Each side of our tensile tester has a hollow aluminium column that covers the drive. It stands on dowels, and nothing holds its upper end yet. Design a lid that ties it to the frame's top plate and keeps dirt out of the screw's upper bearing.

The column is 144 mm wide and 150 mm deep, with 14 mm radii on its outer corners and nearly sharp inner ones. Its top is level with the top plate, which lies inside it. Measured from the column's inner face and centre line, it has M5 threads at 58 and 120 mm, ±67.5 mm, and the top plate at 80 mm, ±40 mm, all 14 mm deep.

The column takes no test force, only knocks and people leaning on it. The lid is in sight, so nothing should stand up from it. The left column is turned by 180°. We need 300 a year.

A flat plate is enough, since column and top plate end at the same height. Four screws hold it to the column and two to the top plate, so the column's head can't move sideways.

The plate is S235, 4.76 mm thick. The M5 countersinks go almost 2.9 mm deep, which leaves 1.9 mm of straight hole below them; in 3 mm sheet they would leave a knife edge. Sunk heads keep the top smooth.

The outline follows the column with 0.5 mm to spare all round, 145 x 151 mm, so that a small error in either part doesn't leave the column's cut edge showing. As the left column is only turned round, one lid fits both sides.

The outline is laser cut, then the holes are drilled and countersunk. Tumbling breaks the edges that a hand may meet, and powder coat finishes it.

The model, in FreeCAD:

```python
"""Column cap, for the right column. x = 0 is the middle of the tester, so the column's inner face is at x = 210; y = 0 is its centre line and z = 0 its top."""

import FreeCAD as App
import Part
from FreeCAD import Vector

CAP_T = 4.76
CLEAR = {3: 3.4, 4: 4.5, 5: 5.5, 6: 6.6, 8: 9, 10: 11, 12: 13.5}
SIDES = (-1, 1)
COLUMN_IN = 210
COLUMN_OUT = 354
COLUMN_R = 14
COLUMN_Y = 75
PORTS_X = (268, 330)
PORT_Y = 67.5


def countersink(places, m, depth):
    """For ISO 10642 heads."""
    tools = []
    for p in places:
        tools.append(Part.makeCylinder(CLEAR[m] / 2, depth, p - Vector(0, 0, depth)))
        tools.append(Part.makeCone(m / 2, 1.12 * m, 0.62 * m, p - Vector(0, 0, 0.62 * m)))
    return tools


COLUMN_PORTS, CAP_HOLES = [(x, s * PORT_Y) for x in PORTS_X for s in SIDES], [(290, s * 40) for s in SIDES]


def column_block(height, grow=0):
    x0, x1, y = COLUMN_IN - grow, COLUMN_OUT + grow, COLUMN_Y + grow
    block = Part.makeBox(x1 - x0, 2 * y, height, Vector(x0, -y, 0))
    for x, radius in ((x0, 1), (x1, COLUMN_R + grow)):
        corners = [e for e in block.Edges
                   if abs(e.CenterOfMass.x - x) < 1e-4 and abs(e.CenterOfMass.z - height / 2) < 1e-4]
        block = block.makeFillet(radius, corners)
    return block


part = column_block(CAP_T, 0.5)
part = part.cut(countersink([Vector(x, y, CAP_T) for x, y in COLUMN_PORTS + CAP_HOLES], 5, CAP_T))

result = part.removeSplitter()
Part.show(result)
```
